Gear racks 5 m long need a straight seat on welded box beams that are too long for any mill we have. Five of these pads lie in line under each rack, in a 3 mm bed of steel-filled resin on the beam, and the row is ground once it has set.

Take the line of rack screws as y = 0, with the teeth toward +y. Screws are M8 every 125 mm and go on into the beam's wall. The rack's rear face is at y −9, with a 1 mm chamfer at its foot, and its tooth tips are at y 20. The seat must end up 11.5 mm above the beam. At peak the pinion drives with 5.7 kN and pushes the rack back with 2.1 kN. 400 a year.

Short lengths get round the missing long mill. Each pad is 990 mm of bright S355 flat, 35 × 12 mm, with eight 9 mm holes. Pads repeat every 1000 mm, so the screw pitch runs on across a 10 mm gap.

The seat is drawn as ground, at 8.5 mm, which makes 11.5 with the bed. It runs from y −9 to 20 and so carries the rack's full width.

Behind it a shoulder 6 mm wide stands 3.5 mm proud. The pinion's 2.1 kN presses the rack against that edge, so the screws needn't resist it by friction. The shoulder also lines up the rack when it is fitted. Seat and shoulder are ground together on the beam, so milling leaves 0.3 mm on both: the seat is milled to 8.8 mm and the shoulder's edge to y −8.7.

The part in FreeCAD (millimetres):

```python
"""Rack pad."""

import FreeCAD as App
import Part
from FreeCAD import Vector


def row(length, pitch):
    """Even steps about the middle of a length, 20 or more from its ends."""
    count = int((length - 40) // pitch) + 1
    return [(k - (count - 1) / 2) * pitch for k in range(count)]


CLEAR = {4: 4.5, 5: 5.5, 6: 6.6, 8: 9, 10: 11, 12: 13.5, 16: 17.5, 20: 22}
PAD = 11.5  # from a tube's face to the seat of a rail or rack
RACK_BACK = 26
RACK_HOLE_PITCH = 125
RACK_HOLE_Y = -17
length, width, bar, bed = 990, 35, 12, 3
shoulder = -RACK_BACK - RACK_HOLE_Y
PAD_EDGE = 20


def block(x0, x1, y0, y1, z0, z1):
    return Part.makeBox(x1 - x0, y1 - y0, z1 - z0, Vector(x0, y0, z0))


piece = block(-length / 2, length / 2, PAD_EDGE - width, PAD_EDGE, 0, bar)
piece = piece.cut(block(-length / 2, length / 2, shoulder, PAD_EDGE, PAD - bed, bar))
holes = [Part.makeCylinder(CLEAR[8] / 2, bar, Vector(x, 0, 0)) for x in row(length, RACK_HOLE_PITCH)]

result = piece.cut(holes).removeSplitter()
Part.show(result)
```
